A flat lid closes the service opening in the roof of a robot's turret. The joint between them must keep out dust and splashes (IP54), also with the robot hung from a ceiling.

All sizes are from the centre of the opening:
- Lid: 94 mm in x by 90 in y, with corners of R10.
- Opening: a regular octagon 82 mm across flats, two of them square to x, with rounded corners.
- Four M3 screws at (±36, ±37), each through a steel ring 6 mm across and 1 mm high, which sets the gap between lid and roof.
- The lid comes off for service and must seal again.
- Temperature 0 to 45 °C; 150 pieces a year.

The steel rings fix the gap at 1 mm, so the seal must be soft enough to close fully under a thin lid. Closed-cell foam 1.5 mm thick is squeezed by a third. It doesn't soak up water, and it springs back when the lid is taken off. An adhesive side holds it in place on a robot that hangs upside down.

The outline is that of the lid and the inside is that of the opening, so the foam uses the whole rim. The band is narrowest at the two y edges, at 45 − 41 = 4 mm. Four 6 mm holes let the rings through to bear metal on metal. Each hole keeps more than 4 mm of foam to the outside.

It is cut by laser from sheet, which needs no die for 150 a year.

The part in CadQuery (millimetres):

```python
"""Lid gasket."""

import math
import cadquery as cq

GASKET = 1.5
SPACER = {3: 6, 4: 7}  # across the steel rings that a plate is screwed down on, through its gasket


def polar(r, angle):
    return r * math.cos(math.radians(angle)), r * math.sin(math.radians(angle))


def bolt_circle(across, count):
    return [polar(across / 2, (k + 0.5) * 360 / count) for k in range(count)]


HAT_25_INNER_HOLES = bolt_circle(77, 8)
LID = (94, 90)
LID_CORNER = 10
LID_OPENING = 5.5  # round each of the inner holes
LID_SCREWS = [(36, 37), (36, -37), (-36, 37), (-36, -37)]
END_COVER_SCREW = 3


opening = (
    cq.Workplane("XY")
    .polyline(HAT_25_INNER_HOLES)
    .close()
    .offset2D(LID_OPENING, "arc")
    .extrude(GASKET)
)

result = (
    cq.Workplane("XY")
    .box(*LID, GASKET, centered=(True, True, False))
    .edges("|Z")
    .fillet(LID_CORNER)
    .faces(">Z")
    .workplane(origin=(0, 0, GASKET))
    .pushPoints(LID_SCREWS)
    .hole(SPACER[END_COVER_SCREW])
    .cut(opening)
)
```
